- Leads a round cable, 5.5 across, out through the side of a motor's steel cover and seals it against water jets (IP65).
- The cover is a cone with a 1.2 wall. At the hole it measures 84.6 across outside, and it narrows toward the motor's rear by 8.4° a side.
- The hole is 13 across and points straight at the motor's axis.
- Outside, the cable turns at once toward the motor's front and gets moved in fitting. There is 47 mm free.
- Inside, wires pass 6 mm behind the wall.
- Oil and grease mist, warm metal.
- Goes in by hand, without glue or tools.
- Yearly need: 6,000.

Oil mist and a push-in fit ask for NBR, compression moulded in one piece. The mould parts on the cone that the flange lies on, and the soft lip strips out of it.

The sealing faces follow the cover's cone; a flat flange would touch it only along a line. The outer flange is 20 mm across and 2 mm thick. A lip 15.2 mm across snaps in behind the 13 mm hole. Between them is a groove 1.0 mm wide for a 1.2 mm wall, so the rubber stays squeezed. The neck is 13.6 mm, so the hole squeezes it by 0.3 mm all round. The 5.0 mm bore grips the 5.5 mm cable.

Outside, a spout tapers from 10.4 to 8.4 mm and ends 10 mm from the wall, which spreads the cable's bend. Two crossed ribs stiffen the flange, so the cable's pull doesn't peel it off. Inside it reaches 4 mm, short of the wires.

CAD program (build123d, mm):

```python
"""Encoder grommet."""

from build123d import *

HOUSING_Z, HOUSING_L = 9.5, 75
BRACKET_Z = HOUSING_Z + HOUSING_L
BRACKET_H = 11
GASKET_FITTED = 0.8
COVER_Z = BRACKET_Z + BRACKET_H + GASKET_FITTED
COVER_T = 1.2
COVER_H = 46.5
COVER_BASE_D, COVER_END_D = 93.6, 80.2
GROMMET_Z, GROMMET_HOLE, GROMMET_D = 128, 13, 20
SIGNAL_D = 5.5
GROMMET_BORE = SIGNAL_D - 0.5


def outline(points, plane=Plane.XY):
    """A sketch through corners (u, v), or (u, v, radius) where a corner is rounded."""
    with BuildSketch(plane) as sketch:
        with BuildLine():
            Polyline([p[:2] for p in points], close=True)
        make_face()
        for u, v, radius in (p for p in points if len(p) == 3):
            fillet(sketch.vertices().sort_by_distance((u, v, 0))[0], radius)
    return sketch.sketch


def half_section(points):
    """The sketch that is revolved about z, through corners (r, z)."""
    return outline(points, Plane.XZ)


def cover_wall_x():
    """Radius of the cover's outer face at the grommet."""
    rise = (GROMMET_Z - COVER_Z - COVER_T) / (COVER_H - COVER_T)
    return (COVER_BASE_D + (COVER_END_D - COVER_BASE_D) * rise) / 2


GROMMET_ON_COVER = Plane((cover_wall_x(), 0, GROMMET_Z - COVER_Z), x_dir=(0, 0, 1), z_dir=(1, 0, 0)).location


def cover_cone(grow):
    """The cover's cone, grown by so much, as the grommet sees it."""
    with BuildPart() as cone:
        with Locations(GROMMET_ON_COVER.inverse() * Pos(0, 0, COVER_T)):
            Cone(COVER_BASE_D / 2 + grow, COVER_END_D / 2 + grow, COVER_H - COVER_T, rotation=(0, 0, 180), align=(Align.CENTER, Align.CENTER, Align.MIN))
    return cone.part


with BuildPart() as flange:  # lies on the cover's cone
    Cylinder(GROMMET_D / 2, 12)
    add(cover_cone(2), mode=Mode.INTERSECT)
    with BuildSketch(Plane.XY.offset(-3)):
        Rectangle(GROMMET_D - 1, 2.6)
        Rectangle(2.6, GROMMET_D - 1)
    extrude(amount=8, taper=2)
    add(cover_cone(-0.1), mode=Mode.SUBTRACT)
with BuildPart() as lip:  # snaps in behind the wall
    Cylinder(GROMMET_HOLE / 2 + 1.1, 12)
    add(cover_cone(-COVER_T + 0.1), mode=Mode.INTERSECT)
    add(cover_cone(-COVER_T - 1.4), mode=Mode.SUBTRACT)
with BuildPart() as grommet:
    revolve(half_section([(0, -4), (GROMMET_HOLE / 2 + 0.3, -4), (GROMMET_HOLE / 2 + 0.3, 1), (5.2, 3), (4.2, 10, 1), (0, 10)]), Axis.Z)
    add([flange.part, lip.part])
    Hole(GROMMET_BORE / 2)

result = grommet.part
```
